Grease in a robot joint's gear must not reach the cables in its middle. This part closes the gear's output face, turns slowly with it, and is needed 1,200 times a year. From that face inward, the gear's ring has a recess 106 mm across and 2 deep, with a 102 × 1 O-ring in a groove 0.75 deep in its floor. The arm's link lies flat on the face and has a 92 mm cable hole. The motor shaft's 38 mm nose starts at 5.5 and spins at 2,900 rpm in a 38 × 48 × 4 lip seal. The wave generator turns with it: from 3 inward it fills everything outside 55.6 mm diameter, and its screw heads reach forward to 12. Around it, the gear's thin toothed cup, 100 mm across, starts at 2.5. A cable tube, 29 × 32 mm, needs a seat at 2.5. Fresh grease arrives through one of two 2 mm holes in the link and the old leaves through the other; they lie opposite each other on a 99 circle, each with a 3 × 1 O-ring; a 3 mm pin, 49 from the axis and midway between them, keeps the parts in line.

The link already presses on this face, so it can clamp the plate and no screws are needed. All the seats share one axis: I turn it from 6061 bar and drill the rest.

The rim is 105.96 mm across and fills the 2 mm recess, so the link squeezes the O-ring under it. That leaves 0.5 mm to the toothed cup and 1 mm to the wave generator. A boss 52 mm across rises to 9 mm, inside the generator's opening and 3 mm short of the screw heads. It holds the lip seal in a 48 mm seat from 5 to 9.

In front of the seal, a 32.3 mm pocket, 2.5 mm deep, guides the tube. The 29 mm mouth hides the tube's end, and its 2.2 mm radius spares the wires.

Two 2 mm ports let grease to the teeth and out again. Each has a counterbore 5 mm wide and 0.75 deep, which squeezes its O-ring by a quarter. The pin is a press fit in a 2.98 mm hole.

CAD program (CadQuery, mm):

```python
"""Large seal plate."""

import cadquery as cq

SLIP = 0.04
LEAD = 0.5  # lead-in chamfer
PIN_FIT = 0.02
SEAL_W = 4
PLATE_T, O_RING = 2, 1  # the seal plate's rim, and the cord under it, which is squeezed by a quarter
GREASE_PORT = 2
PORT_RING = 3
PLATE_PIN_D = 3
TUBE_WALL = 1.5
TUBE_GAP = 0.5
TUBE_PLAY = 0.15
TUBE_SEAT = 2.5
TUBE_MOUTH = 2.5

cup_d = 100  # flexspline
shaft_bore = 33
nose_seal_d = 48

plate_d = cup_d + 6
plate_boss_d = nose_seal_d + 4
tube_d = shaft_bore - 2 * TUBE_GAP
tube_bore = tube_d - 2 * TUBE_WALL
port_pcd = cup_d - 1
nose_seal_z = TUBE_SEAT + TUBE_MOUTH


def seal_plate_profile():
    """It shuts the gear's grease in: an O-ring under its rim, and a seal on the shaft's nose. The link's web holds it down."""
    rim, boss, way, guide, top = (plate_d - SLIP) / 2, plate_boss_d / 2, tube_bore / 2, tube_d / 2 + TUBE_PLAY, nose_seal_z + SEAL_W
    seal = nose_seal_d / 2
    mouth_r = TUBE_MOUTH - 0.3
    return (
        cq.Workplane("XZ")
        .moveTo(way, TUBE_MOUTH)
        .lineTo(way, mouth_r)
        .tangentArcPoint((way + mouth_r, 0), relative=False)
        .lineTo(rim - 0.2, 0)
        .lineTo(rim, 0.2)
        .lineTo(rim, PLATE_T - 0.3)
        .lineTo(rim - 0.3, PLATE_T)
        .lineTo(boss, PLATE_T)
        .lineTo(boss, top)
        .lineTo(seal + LEAD, top)
        .lineTo(seal, top - LEAD)
        .lineTo(seal, nose_seal_z)
        .lineTo(guide + 0.3, nose_seal_z)
        .lineTo(guide, nose_seal_z - 0.3)
        .lineTo(guide, TUBE_MOUTH)
        .close()
    )


plate = seal_plate_profile().revolve(360, (0, 0), (0, 1))

# grease ports, counterbored from below
plate = (
    plate.faces("<Z")
    .workplane(origin=(0, 0, 0))
    .pushPoints([(port_pcd / 2, 0), (-port_pcd / 2, 0)])
    .cboreHole(GREASE_PORT, PORT_RING + 2 * O_RING, 0.75 * O_RING, PLATE_T)
)

# plate pin
pin = cq.Workplane("XY").center(0, cup_d / 2 - 1).circle((PLATE_PIN_D - PIN_FIT) / 2).extrude(PLATE_T)
plate = plate.cut(pin)

result = plate
```
